Left half of the fixed base of a hand-operated latch clamp. It carries the handle's pivot.

Datum: the point on the mounting face below the pivot; x rearward, y left, z up.

- Right half: mirrored, meets this one at y = 0. The two must act as one piece.
- Pivot: 4.8 mm rivet along y at x = 0, z = 14. It must turn freely.
- Mounting: M4 screws at x = 0 and 16, y = 9.5.
- Handle: a cheek turns beside this half, its inner face at y = 2.15. It reaches down to z = 6.8.
- Stop: a 7 mm cross pin comes down to rest with its axis at x = 16.46, z = 12.85.
- Load: 835 N forward at the pivot. Down at the stop about 60 N, and 225 N while a hand presses the shut handle with 100 N, 55 mm behind the pivot.
- Room: y up to 16; x from -9.
- Outdoors, washed with fresh water.
- 100,000 a year.

The pivot needs an upright wall at the centre and the screws need a foot out to the side, so the part is an angle. It is 2 mm stainless 304, which needs no coating, and at this volume it comes from a progressive die. The bend has a 2 mm inner radius, and the screw holes stay 3.25 mm clear of it.

The pivot hole is 5 mm, for 0.2 mm of play. The 2.5 mm of web ahead of it shears at 835 / (2 × 2.5 × 2) = 84 MPa.

Behind the pivot the web falls at 40° to a low edge at z = 9.35, where the cross pin lands. The slope leaves room for one 5 mm spot weld to the other half, centred at x = 5.6, z = 9. That centre lies about 5 mm from the pivot hole, the bend and the sloping edge alike.

The model, in CadQuery:

```python
"""Base left."""

from math import radians, sin, tan
import cadquery as cq

SHEET = 2
BEND_R = SHEET
EDGE_BREAK = 0.25  # the die's roll on a punched edge: it opens the seam between the two halves
SCREW_HOLE = 4.5  # ISO 273 medium clearance for M4
PIVOT_Z, CRANK = 14, 16.5
PAST_CENTRE = 4  # degrees that the locked crank points below level
PIN_Z = PIVOT_Z - CRANK * sin(radians(PAST_CENTRE))
PIVOT_HOLE = 5
PIN_D = 7
BASE_LENGTH, BASE_WIDTH, BASE_CORNER = 26, 28.5, 3
BASE_HOLES_X, BASE_HOLES_Y = 16, 19
WEB_R, WEB_SLOPE = 5, 40  # the slope lies between the cheeks, and leaves a lap two nuggets wide for the spot weld
STOP_Z = PIN_Z - PIN_D / 2  # the web's low edge stops the cross pin


def web_outline():
    """Corners (x, z, radius) of a base web, from its front edge over the pivot to its rear edge."""
    slope, top = radians(WEB_SLOPE), PIVOT_Z + WEB_R
    crest = WEB_R * tan(slope / 2)
    return [(-WEB_R, top, WEB_R - 0.1), (crest, top, WEB_R - 0.1), (crest + (top - STOP_Z) / tan(slope), STOP_Z, 3),
            (BASE_LENGTH - WEB_R, STOP_Z, 1.5)]


top = PIVOT_Z + WEB_R
mid_x = BASE_LENGTH / 2 - WEB_R
section = [(0, 0), (BASE_WIDTH / 2, 0), (BASE_WIDTH / 2, SHEET), (SHEET, SHEET), (SHEET, top), (0, top)]
half = (
    cq.Workplane("YZ", origin=(-WEB_R, 0, 0))
    .polyline(section).close()
    .extrude(BASE_LENGTH)
    .edges("|X").edges(cq.selectors.NearestToPointSelector((mid_x, 0, 0))).fillet(BEND_R + SHEET)
    .edges("|X").edges(cq.selectors.NearestToPointSelector((mid_x, SHEET, SHEET))).fillet(BEND_R)
    .edges("|Z and >Y").fillet(BASE_CORNER)
)

web = (
    cq.Workplane("XZ")
    .polyline([(-WEB_R, 0), *[(x, z) for x, z, _ in web_outline()], (BASE_LENGTH - WEB_R, 0)]).close()
    .moveTo(0, PIVOT_Z).circle(PIVOT_HOLE / 2)
    .extrude(BASE_WIDTH, both=True)
)
for x, z, r in web_outline():
    web = web.edges("|Y").edges(cq.selectors.NearestToPointSelector((x, 0, z))).fillet(r)

half = half.intersect(web)
# the outer edge is tangent all round, so the chamfer runs on from the upright edges
half = half.faces("<Y").edges("|Z").chamfer(EDGE_BREAK)

result = (
    half.copyWorkplane(cq.Workplane("XY", origin=(0, 0, SHEET)))
    .pushPoints([(x, BASE_HOLES_Y / 2) for x in (0, BASE_HOLES_X)])
    .hole(SCREW_HOLE)
)
```
